Insulate a mains circuit board from the earthed case below and beside it. Datum: the case's lower left front corner, x right, y back, z up, mm.

The floor's top is z 0.8. The board spans x 3 to 83.4, y 31 to 196.3, underside z 5.2. Side flanges leave x 1.7 to 84.7 free, and the lid's insulation starts at z 38.7. The board's seats are fixed to the floor, their screws at x 7.7 and 78.7, y 38.5 and 192.2, and at x 50, y 95.5. Each is a tab 5.4 wide pointing to its nearer side wall, from a riser 4.4 inboard of the screw to 2.8 outboard, over a hole in the floor that you must close. The hole is 7.4 wide, from 6 inboard of the screw to 7.7 outboard; at the corners it also notches the foot of the wall, up to z 3.5.

Keep clear of a latch at the left wall up to y 77, above z 11, and of screw ends at both walls at y 41.5 and 188.5, z 32.5. A thermal pad at x 30 to 80, y 167 to 184 must touch the floor. Flame-retardant; 50,000 a year.

The seats overhang, so a sheet with plain holes big enough to pass them would leave the floor's holes open. Three seats get keyholes instead, the front two open slots. A tray that ended at y 196 would lap the floor behind the rear two holes by only 0.1 mm, and slots that ran 1.5 mm past the risers would break out through its edge. So the tray runs on to y 197, 0.5 mm short of the floor's end, and each slot stops 0.5 mm behind its riser. That leaves a bridge of film 1.6 mm wide behind each rear slot. The tray is lowered 9 mm too far back, clear of the tabs, then slid forward. Only the risers stand in the narrow slots, and film lies under the tabs. Round each riser a gap of up to 1 mm into the floor's hole stays open, so the tray alone does not close the holes as asked. Once it is slid home, a bead of flame-retardant silicone must fill the gap all round each riser, under the tab too, before the board goes in.

It is 0.4 mm flame-retardant polycarbonate, cut flat on a steel-rule die, with the sides folded up over a warm form. The tray is 82.4 mm wide outside, which leaves 0.3 mm to the side flanges and 0.6 mm to the board.

The sides rise to z 37.5 where they can: from y 80 on the left, behind the latch, and from y 46 on the right, behind the screw. Both drop at y 176, before the rear screws. Elsewhere they stop at z 9, still above the board. A 51 x 18 mm opening lets the thermal pad reach the floor. It runs into the right rear keyhole, so without the bridge there the strip of film behind the pad, 43 x 12.5 mm, would be held at its left end only. The bridge holds its right end, and it needs no tape. The model is of the tray alone, without the silicone.

CAD program (OpenSCAD, mm):

```openscad
// Liner. A tray round the board. It is lowered over the seats by its keyholes and slid forward under them, where it closes the floor but for a gap round each riser.

$fn = 96;

WIDTH = 86.4;
HEIGHT = 40;
T = 0.8; // sheet
MID = HEIGHT / 2;
LINER_T = 0.4;
LINER_Y = [33, 197]; // leaves a bridge of film behind the rear keyholes
LINER_INSET = 2;
LINER_R = 0.8;
LINER_SLIDE = 9;
UPSTAND_Z = [9, 37.5]; // low past the latch and the screws
UPSTAND_Y = [[80, 176], [46, 176]]; // left and right
SEAT_W = 5.4;
SEAT_Y = [38.5, 192.2];
SEAT_INSET = 7.7;
SEAT_ARM = 4.4;
SEAT_TIP = 2.8;
MID_SEAT = [50, 95.5];
SEATS = concat(
    [for (y = SEAT_Y, x = [SEAT_INSET, WIDTH - SEAT_INSET]) [x, y]],
    [MID_SEAT]
);
PAD_X = [30, 80];
PAD_Y = [167, 184];
eps = 0.01;

// A box between two x, two y and two z.
module block(x, y, z) {
    translate([min(x), min(y), min(z)])
        cube([abs(x[1] - x[0]), abs(y[1] - y[0]), abs(z[1] - z[0])]);
}

function around(middle, size) = [middle - size / 2, middle + size / 2];

// Each seat points to its nearer wall.
function seat_way(x) = x > WIDTH / 2 ? 1 : -1;

// A rectangle between two x and two z, with its lower corners rounded.
module trough(x, z, r) {
    hull() {
        for (cx = [x[0] + r, x[1] - r])
            translate([cx, z[0] + r]) circle(r);
        translate([x[0], z[0] + r])
            square([x[1] - x[0], z[1] - z[0] - r]);
    }
}

span_x = around(WIDTH / 2, WIDTH - 2 * LINER_INSET);
left = span_x[0];
right = span_x[1];

module tray() {
    translate([0, LINER_Y[1], 0])
        rotate([90, 0, 0])
            linear_extrude(LINER_Y[1] - LINER_Y[0])
                difference() {
                    trough([left, right], [T, UPSTAND_Z[1]], LINER_R + LINER_T);
                    trough([left + LINER_T, right - LINER_T],
                           [T + LINER_T, UPSTAND_Z[1] + eps], LINER_R);
                }
}

module upstand_cuts() {
    z = [UPSTAND_Z[0], UPSTAND_Z[1] + eps];
    for (i = [0, 1]) {
        x = around([left, right][i], 1);
        block(x, [LINER_Y[0] - eps, UPSTAND_Y[i][0]], z);
        block(x, [UPSTAND_Y[i][1], LINER_Y[1] + eps], z);
    }
}

module keyhole(x, y) {
    way = seat_way(x);
    root = x - way * (SEAT_ARM + 2);
    front = around(y, SEAT_W + 1)[0];
    rear = around(y, SEAT_W + 1)[1];
    block([root, root + 3 * way], [front - LINER_SLIDE, rear], [0, MID]);
    block([root, x + way * (SEAT_TIP + 0.2)],
          [front - LINER_SLIDE, rear - LINER_SLIDE], [0, MID]);
}

difference() {
    tray();

    upstand_cuts();

    for (seat = SEATS)
        keyhole(seat[0], seat[1]);

    block([PAD_X[0] - 0.5, PAD_X[1] + 0.5], [PAD_Y[0] - 0.5, PAD_Y[1] + 0.5], [0, MID]);
}
```
